This part is the fixed foot of a robot arm. It carries the first turning joint and houses the supply wiring. Heights are from the mounting face.

- **Below:** M8×30 screws on a 132 mm circle at 0, 90, 180, 270°, with 11 to 12 mm of thread below the face; 8 mm pins on it at 135 and 315°, 6 mm proud.
- **Above:** the joint's flange, 96 mm across, enters from 79.5 to 91 mm. It has sixteen radial M4 threads at 84.6 mm, the first at 11.25°, and a 3 mm dowel at 90°. A turning skirt of 110 mm bore surrounds it from 79 mm up; its outside is 116 mm, and with the joint at zero the notch in its lower edge stands at 270°.
- **Inside:** a circuit board whose corners reach 48 mm from the axis, on a 3 mm cover that closes the underside without touching the table; it is 119.8 mm across, with four M3 screws on a 110.6 mm circle, the first at 22.5°. Two earth wires and a harness clip need M4 threads near the top.
- **Cable:** 10 mm, entering at 225°, 10 mm up.
- **Load:** 157 N m, any direction. IP54.

1,000 a year.

Everything that matters here is round and concentric, so I turn it from 6061 bar and mill the pockets; at 1,000 a year that saves a casting die. It is anodised, with the earth screws' threads and seats masked.

The neck is 5 mm thick, enough to sink M4 countersunk heads, and its 106 mm outside clears the skirt by 2 mm all round. Sixteen screws share 157 N m of twist at 204 N each; as a tilting moment it puts up to 409 N on one, still little for an M4. A slot in its end takes the dowel.

The outside flares from 116 to 149 mm to reach the bolt circle. Four open pockets let the M8 heads sit on 18.5 mm of metal, which leaves 11.5 mm of thread below. The wall behind them is 6.5 mm. One pin hole is round and the other a slot, so hole spacing can't jam the pins.

The room is 104 mm across. A ledge above it takes the M4 threads. A 3.5 mm recess below sinks the cover by 0.5 mm. The cable hole starts 13 mm wide for a sealing grommet.

CAD program (CadQuery, mm):

```python
"""Base."""

from math import cos, radians, sin
import cadquery as cq

SEAM = 0.4  # turning gap between two links
LEAD = 0.5  # lead-in chamfer
EDGE = 0.3  # broken edge
LARGE_R = 58
NECK, NECK_H, NECK_Z, OUT_COUNT = (48, 53), 12, 5.6, 16  # neck and screw circles
NECK_SLOT = (3.04, 4.5)
EARTH_SCREW = (4, 6)
MARK = (1.5, 2.5)
FOOT_R, FOOT_H, CONE_H, BASE_H, FOOT_CIRCLE = 74.5, 15.5, 65.5, 79, 66
BASE_BLENDS = {FOOT_H: 12, CONE_H: 25}
POCKET_Z, POCKET_R, POCKET_FLARE = 18.5, 7.5, 38
FOOT_PIN, FOOT_PIN_ANGLES, FOOT_PIN_PROUD, FOOT_SLOT = (8, 16), (135, 315), 6, 2
FOOT_HOLE = 9  # M8 clearance
BASE_ROOM = 52
COVER_R = 60.2
COVER_SINK = 3.5
COVER_CIRCLE = 55.3
BASE_LEDGE, BASE_LEDGE_BORE, BASE_EARTH_ANGLES, EARTH_EDGE = (68, 74), 37, (225, 270), 5
INLET_ANGLE, INLET_Z, INLET_D = 225, 10, 10
INLET_SEAT = (13, 12)
P_CLIP_ANGLE = 0


def even(count, start=0):
    return [start + 360 * k / count for k in range(count)]


def under(r, z, angles):
    """Places on a circle that look down from an underside."""
    return [cq.Location((0, 0, 0), (0, 0, 1), a) * cq.Location((r, 0, z), (1, 0, 0), 180) for a in angles]


def radial(r, z, angles):
    """Places round a barrel that look outward."""
    return [cq.Location((0, 0, 0), (0, 0, 1), a) * cq.Location((r, 0, z), (0, 1, 0), 90) for a in angles]


def outline(*corners):
    """A closed half section from corners (r, z) or (r, z, chamfer)."""
    points = []
    for k, corner in enumerate(corners):
        here = cq.Vector(*corner[:2])
        ways = [cq.Vector(*corners[n % len(corners)][:2]) - here for n in (k - 1, k + 1)]
        points += [here + way.normalized() * corner[2] for way in ways] if corner[2:] else [here]
    return [(round(p.x, 3), round(p.y, 3)) for p in points]


def turned(points):
    """Revolves a half section about the z axis."""
    return cq.Workplane("XZ").polyline(points).close().revolve(360, (0, 0, 0), (0, 1, 0))


def drills(places, *points):
    """Like tools, turned from a half section, that run from their places along -z."""
    tool = turned([(0, 0.2), *points]).rotate((0, 0, 0), (0, 0, 1), 50).val()
    return cq.Workplane("XY").newObject([tool.moved(place) for place in places])


def pocket_corners(reach):
    """A bolt pocket's outline about its bolt: one flank, the round end, the other flank."""
    c, s = cos(radians(POCKET_FLARE)), sin(radians(POCKET_FLARE))
    x, y = -POCKET_R * s, POCKET_R * c
    return [(x + reach * c, y + reach * s), (x, y), (-POCKET_R, 0), (x, -y), (x + reach * c, -y - reach * s)]


low, high = BASE_LEDGE
base = turned(outline(
    (BASE_ROOM, COVER_SINK), (COVER_R, COVER_SINK), (COVER_R, 0), (FOOT_R, 0, LEAD), (FOOT_R, FOOT_H), (LARGE_R, CONE_H),
    (LARGE_R, BASE_H - SEAM, EDGE), (NECK[1], BASE_H - SEAM), (NECK[1], BASE_H + NECK_H, LEAD), (NECK[0], BASE_H + NECK_H, LEAD),
    (NECK[0], high), (BASE_LEDGE_BORE, high, EDGE), (BASE_LEDGE_BORE, low, EDGE), (BASE_ROOM, low)))
for z, radius in BASE_BLENDS.items():
    base = base.edges(cq.selectors.BoxSelector((-1, -1, z - 0.1), (1, 1, z + 0.1))).fillet(radius)

# foot bolts, each in its pocket
a, b, c, d, e = pocket_corners(24)
pocket = (
    cq.Workplane("XY", origin=(FOOT_CIRCLE, 0, POCKET_Z))
    .moveTo(*d).lineTo(*e).lineTo(*a).lineTo(*b).threePointArc(c, d).close()
    .extrude(CONE_H - POCKET_Z)
)
for angle in even(4):
    base = base.cut(pocket.rotate((0, 0, 0), (0, 0, 1), angle))
base = base.cut(cq.Workplane("XY").polarArray(FOOT_CIRCLE, 0, 360, 4).circle(FOOT_HOLE / 2).extrude(POCKET_Z))

# foot pins: a slot and a reamed hole
slot = (
    cq.Workplane("XY").transformed(rotate=(0, 0, FOOT_PIN_ANGLES[1])).center(FOOT_CIRCLE, 0)
    .slot2D(FOOT_SLOT + FOOT_PIN[0] + 0.04, FOOT_PIN[0] + 0.04)
    .extrude(FOOT_PIN_PROUD + 1)
)
r, core, depth = FOOT_PIN[0] / 2 + 0.01, 3.9, FOOT_PIN_PROUD + 1
pin = drills(under(FOOT_CIRCLE, 0, FOOT_PIN_ANGLES[:1]),
             (r, 0.2), (r, -depth), (core, -depth), (core, -depth - 1), (0, -depth - 1 - 0.6 * core))
base = base.cut(slot).cut(pin)

# M3 cover screws
base = base.cut(drills(under(COVER_CIRCLE, COVER_SINK, even(4, 22.5)),
                       (1.5, 0.2), (1.5, -8), (1.25, -8), (1.25, -9.25), (0, -10)))

# earth screws and cable clip
for angle in (*BASE_EARTH_ANGLES, P_CLIP_ANGLE):
    screw = (
        cq.Workplane("XY", origin=(0, 0, low)).transformed(rotate=(0, 0, angle))
        .center(BASE_LEDGE_BORE + EARTH_EDGE, 0).circle(EARTH_SCREW[0] / 2).extrude(high - low)
    )
    base = base.cut(screw)

# zero mark in the edge of the seam
base = base.cut(cq.Workplane("XY", origin=(0, -LARGE_R, BASE_H - SEAM)).circle(MARK[0] / 2).extrude(-MARK[1]))

# cable inlet
mouth = radial(FOOT_R, INLET_Z, [INLET_ANGLE])
r, depth = INLET_SEAT[0] / 2, INLET_SEAT[1]
base = base.cut(drills(mouth, (r, 0.2), (r, -depth), (0, -depth - 0.6 * r)))
r, depth = (INLET_D + 1) / 2, FOOT_R - BASE_ROOM + 1
base = base.cut(drills(mouth, (r, 0.2), (r, -depth), (0, -depth)))

# The radial screws are evenly spaced and start half a step round.
r, sink, depth = 4.5 / 2, (2.24 * 4 + 0.2) / 2, NECK[1] - NECK[0] + 0.5  # M4, ISO 10642
base = base.cut(drills(radial(NECK[1], BASE_H + NECK_Z, even(OUT_COUNT, 180 / OUT_COUNT)),
                       (sink + 0.2, 0.2), (r, r - sink), (r, -depth), (0, -depth)))

# The slot in the neck's end, in which a dowel clocks the flange
width, depth = NECK_SLOT
base = base.cut(
    cq.Workplane("XY", origin=(0, NECK[0], BASE_H + NECK_H)).box(width, 2 * (NECK[1] - NECK[0] + 1), 2 * depth))

result = base
```
